The hub of a scraping machine ends in an upright front plate that carries one arm's slewing drive. Its lower edge is free and needs stiffening, and the instrument housing in front of it needs a floor.

Datum: rear face of the plate, y toward the arm, x from the centre, z = 0 at the plate's lower edge.

- The plate is 19 mm thick, from y = 0 to −19, and 640 mm wide at this edge.
- It is held only at the hub's axis, 519 mm above this edge: eight bolts on a 172 mm circle hold it to the end of the hub's tube. The drive is bolted to it round the same axis, on a 320 mm circle.
- The housing is an open channel, 360 mm wide, from y = −19 to −159. It stands at z = 0 and is removable.
- The arm hangs 259 mm behind the plate's rear face and weighs 563 kg loaded, so it tilts the plate with 1.4 kN m.
- The arm sweeps past from y = 154 on.
- Salt water. Three a year.

The tilting load bends the front plate out of its plane, where 19 mm is weak, but only round the hub's axis: it passes from the drive's bolts to the tube's, and stays 519 − 160 = 359 mm above this edge. The foot takes next to none of it. The plate bears it alone: were it all on a strip as wide as the tube's bolt circle, 172 mm, that strip would see 1.4 kN m/(172 × 19.05²/6 mm³) = 135 MPa, and S355 of this thickness yields at 345 MPa.

What the foot stiffens is the free edge, against knocks and shaking that bend it out of the plate's plane. A plate welded flat under it acts as a flange. Laid across that bending, a strip 264 mm deep and 19.05 mm thick is (264/19.05)² = 192 times as stiff as the same strip standing upright.

I cut it from 19.05 mm S355, matching the front plate so the weld joins equal thicknesses. It is 700 mm wide, which leaves 30 mm beyond the plate on each side for the seam to run round the ends.

Toward the arm it reaches y = 90, 64 mm short of the sweep. Forward it passes the instrument housing by 15 mm, so the open channel can stand fully on it, once its corners clear the seam, and is closed from below. The corners are rounded by 40 mm. It needs no bolt holes: it is welded to the plate, and the housing only rests on it.

On a plain floor, salt water and slime would stand in the housing, so the foot has two 25 mm drain holes in the housing's front corners, at x = ±150, y = −135. Each takes 16% of the foot's stiffness where it cuts it, and leaves 162 of the 192 times.

The seam along the plate's front fills the corner where the housing's two side walls should meet plate and foot, and would hold square walls off by the seam's width. I keep that seam to 10 mm, and ask the housing's designer to cut off the lower rear corner of each side wall at 45 degrees, 15 mm along each edge. That clears the seam by (15 − 10)/√2 = 3.5 mm.

The model, in FreeCAD:

```python
"""Hub foot. Its top is z = 0, the front plate's lower edge. y is counted from the machine's slewing axis, so the plate's rear face lies at y = FRONT_FACE, which is -2918.78."""

import FreeCAD as App
import Part
from FreeCAD import Vector

T16 = 15.88
T19 = 19.05
DRIVE_H = 130
SEAT_T = 12
RIGHT_Y = -2660
ARM_W = 177.8
DRIVE_BASE = ARM_W / 2 + T16 + SEAT_T + DRIVE_H  # from an arm's middle to the base of its drive
FRONT_FACE = RIGHT_Y - DRIVE_BASE - SEAT_T
FOOT_HALF = 350
FRAME_D = 140  # the housing; its side walls must be cut off by 15 at the seam along the plate's front, which is 10 at most
DRAIN_D = 25
FOOT_DRAINS = [(-150, FRONT_FACE - 135), (150, FRONT_FACE - 135)]  # in the housing's front corners

y0 = FRONT_FACE - T19 - FRAME_D - 15
y1 = FRONT_FACE + 90

foot = Part.makeBox(2 * FOOT_HALF, y1 - y0, T19, Vector(-FOOT_HALF, y0, -T19))
corners = [e for e in foot.Edges if e.BoundBox.ZLength > T19 / 2]
foot = foot.makeFillet(40, corners)

drains = [Part.makeCylinder(DRAIN_D / 2, T19 + 2, Vector(x, y, -T19 - 1)) for x, y in FOOT_DRAINS]

result = foot.cut(drains)
Part.show(result)
```
